- Locates the upper part of a dispensing syringe, so that the needle returns to the same place when a barrel is changed by hand.
- Datum: the barrel's axis at the ring's middle height.
- Barrel: polypropylene, 25.4 mm across, put in from above. Full, it weighs up to 0.15 kg.
- Two M4 thumbscrews press on it at middle height, one from the front and one from the right.
- Holder plate: its flat front face is 15 mm behind the axis and 34 mm wide, with M3 clearance holes 13 mm to each side at middle height.
- The head accelerates at 3 m/s².
- Adhesive drips; wiped clean. 250 a year.

A round bore with clearance would touch the barrel along one line only, and the barrel could roll aside. I make the bore a rounded square of 25.8 mm with 12 mm corners. Its centre is shifted 0.2 mm forward and to the right, so the rear and left flats lie exactly 12.7 mm from the axis. The two screws push the barrel against both flats, and the 0.4 mm of play stays on the screws' side. A 0.3 mm chamfer helps the barrel in.

The barrel's own load is tiny, 0.15 x 3 = 0.45 N. The thumbscrews load the ring far more: a firm 0.2 N m by hand on M4 gives about 0.2 / (0.2 x 0.004) = 250 N. Take the right wall, the thinner of the two with a screw, as a beam over the bore's 25.8 mm, with 4 mm of its height left beside the thread. It bends with 250 x 25.8 / 4 = 1610 N mm, which gives about 160 MPa; 6061-T6 yields at 240 MPa or more. So threads set the walls. The ring is 8 mm high. Front and right walls are 4.4 and 3.9 mm thick, about one diameter of M4 thread. M3 threads in the rear corners, 5.5 mm deep, miss the bore because its corners are round.

The barrel is weaker than the ring. Under a screw tip 3 mm across, 250 N is 250 / 7.1 = 35 MPa, about where polypropylene yields, and a dented barrel can jam its piston. So the screws must be turned only until the barrel no longer moves; a few newtons are plenty against 0.45 N.

It is milled from 6061-T6 and anodised black. Large front corners follow the barrel and leave nothing sharp to wipe round.

The model, in FreeCAD:

```python
"""Holder ring. Takes a 30 cc barrel; two thumbscrews press it into the vee of the bore's rear and left flats. Origin: the barrel's axis."""

import FreeCAD as App
import Part
from FreeCAD import Vector
import math

PITCH = {3: 0.5, 4: 0.7, 5: 0.8}
LEAD_IN = 0.3
HOLDER_HALF = 17
HOLDER_T = 9
NEEDLE_Y = -24
BARREL_D = 25.4
RING_PLAY, RING_CORNER = 0.4, 12              # the bore is a rounded square: the thumbscrews press the barrel on its two far flats
RING_BORE = BARREL_D + RING_PLAY
RING_H = 8
RING_R = 14.5
RING_FRONT = 17.5
RING_SCREW_X = 13
RIGHT = Vector(1, 0, 0)
BACK = Vector(0, 1, 0)
FRONT = Vector(0, -1, 0)


def upright_edges(box):
    """The vertical edges of a box that is centred on z = 0."""
    return [e for e in box.Edges if abs(e.CenterOfMass.z) < 0.01]


def holes(d, depth, points, axis):
    """Holes that start at points, on a face that looks along axis."""
    return [Part.makeCylinder(d / 2, depth, Vector(*p), axis * -1) for p in points]


def tapped(size, depth, points, axis):
    """Blind threads, drilled three pitches deeper."""
    return (holes(size, depth, points, axis)
            + holes(size - PITCH[size], depth + 3 * PITCH[size], points, axis))


def tapped_through(size, wall, points, axis):
    return holes(size, wall, points, axis)


back = -HOLDER_T - NEEDLE_Y
ring = Part.makeBox(2 * HOLDER_HALF, RING_FRONT + back, RING_H,
                    Vector(-HOLDER_HALF, -RING_FRONT, -RING_H / 2))
ring = ring.makeFillet(RING_R, [e for e in upright_edges(ring) if e.CenterOfMass.y < 0])

bore = Part.makeBox(RING_BORE, RING_BORE, RING_H,
                    Vector((RING_PLAY - RING_BORE) / 2, (-RING_PLAY - RING_BORE) / 2, -RING_H / 2))
bore = bore.makeFillet(RING_CORNER, upright_edges(bore))
ring = ring.cut(bore)

# lead-in around the top of the bore
rim = [e for e in ring.Edges
       if e.CenterOfMass.z > RING_H / 2 - 0.01
       and math.hypot(e.CenterOfMass.x, e.CenterOfMass.y) < RING_BORE / 2 + RING_PLAY]
ring = ring.makeChamfer(LEAD_IN, rim)

screws = tapped_through(4, RING_FRONT, [(0, -RING_FRONT, 0)], FRONT)
screws += tapped_through(4, HOLDER_HALF, [(HOLDER_HALF, 0, 0)], RIGHT)
screws += tapped(3, 5.5, [(x, back, 0) for x in (-RING_SCREW_X, RING_SCREW_X)], BACK)
for screw in screws:
    ring = ring.cut(screw)

result = ring
Part.show(result)
```
